This post closes the right rear corner of an oven's sheet cabinet, 150 a year. Sizes run from the cabinet's left side (x), front face (y) and floor (z). Its outer side lies at x 1118 and it stands from z 101.5 to 1299. The sill and head of a side opening butt against it at y 855, where it also forms a jamb 20 deep for a lift-off panel. A rear panel lies on it at y 878.8, held by 4.2 mm sheet screws at x 1107 and z 220, 460, 700, 940 and 1180. The floor's and roof's rear flanges end at x 1097. A caster seat fills the corner up to x 1106, y 868 and z 111.5. The post is welded into a hood that is lowered 25 mm in front of its place and then pushed back, so both its flanges pass over the seat. The post carries only the panels, in dry room air, and it is seen from outside.

The post needs three faces: a jamb, an outer side and a seat for the rear panel. One strip of 1.5 mm DC01, laser cut and folded three-sided, gives them all without a joint. Outside it measures 20 × 23.8 × 20. The two flanges make it stiff over its 1,197.5 mm, and both end at x 1098, 1 mm clear of the floor's and roof's flanges.

Five 3.3 mm pilot holes in the rear flange let the 4.2 mm screws cut their own thread. The jamb has no holes.

At the foot both flanges are cut away up to z 113.5 and out to x 1108. This passes the caster seat with 2 mm to spare, while the outer side runs on down to the floor. The edges are brushed and the post is powder coated white after welding.

The model, in FreeCAD:

```python
"""Rear post."""

import FreeCAD as App
import Part
from FreeCAD import Vector

BACK = Vector(0, 1, 0)
UP = Vector(0, 0, 1)
FRONT = -BACK
T = 1.5  # sheets that carry
THIN = 1.2  # walls
COVER_T = 1
PILOT = 3.3
WIDTH, DEPTH, HEIGHT = 1118, 880, 1200
FRONT_W = 948  # front surround and door
STEP = 90  # the control column stands back
Z0 = 100  # height of the casters
Z1, ZC, XC = Z0 + HEIGHT, Z0 + HEIGHT / 2, FRONT_W / 2
WALL_Z = (Z0 + T, Z1 - COVER_T)
REAR_Y = DEPTH - THIN  # face of the rear flanges
REAR_FLANGE = 20
REAR_SCREW_Z = [ZC + 240 * k for k in range(-2, 3)]
CASTER_IN = 62
CASTER_SEAT, CASTER_SEAT_T = 100, 10
PANEL_MARGIN = 25
REVEAL = 20
JAMBS = (STEP + PANEL_MARGIN, DEPTH - PANEL_MARGIN)


def block(x, y, z):
    """A box; each size is a pair of ends."""
    return Part.makeBox(x[1] - x[0], y[1] - y[0], z[1] - z[0], Vector(x[0], y[0], z[0]))


def outline(points):
    """A face from (x, y) or (x, y, corner radius) points; rounded corners are square ones."""
    corners = [Vector(p[0], p[1], 0) for p in points]
    edges, last = [], corners[-1]
    for i, p in enumerate(corners):
        start = end = p
        if len(points[i]) == 3:
            radius = points[i][2]
            start = p + (corners[i - 1] - p).normalize() * radius
            end = p + (corners[(i + 1) % len(corners)] - p).normalize() * radius
            center = start + end - p
            middle = center + (p - center).normalize() * radius
            edges.append(Part.LineSegment(last, start).toShape())
            edges.append(Part.Arc(start, middle, end).toShape())
        else:
            edges.append(Part.LineSegment(last, start).toShape())
        last = end
    return Part.Face(Part.Wire(edges))


section = outline([
    (WIDTH - REVEAL, JAMBS[1]),
    (WIDTH, JAMBS[1], 2 * T),
    (WIDTH, REAR_Y, 2 * T),
    (WIDTH - REAR_FLANGE, REAR_Y),
    (WIDTH - REAR_FLANGE, REAR_Y - T),
    (WIDTH - T, REAR_Y - T, T),
    (WIDTH - T, JAMBS[1] + T, T),
    (WIDTH - REVEAL, JAMBS[1] + T),
])
section.translate(UP * WALL_Z[0])
post = section.extrude(UP * (WALL_Z[1] - WALL_Z[0]))

# passes the caster's seat
seat = block((XC, WIDTH - CASTER_IN + CASTER_SEAT / 2 + 2), (JAMBS[1], DEPTH), (Z0, WALL_Z[0] + CASTER_SEAT_T + 2))
rear_pilots = [Part.makeCylinder(PILOT / 2, 4, Vector(WIDTH - 11, DEPTH, z), FRONT) for z in REAR_SCREW_Z]
post = post.cut([seat] + rear_pilots)

result = post.removeSplitter()
Part.show(result)
```
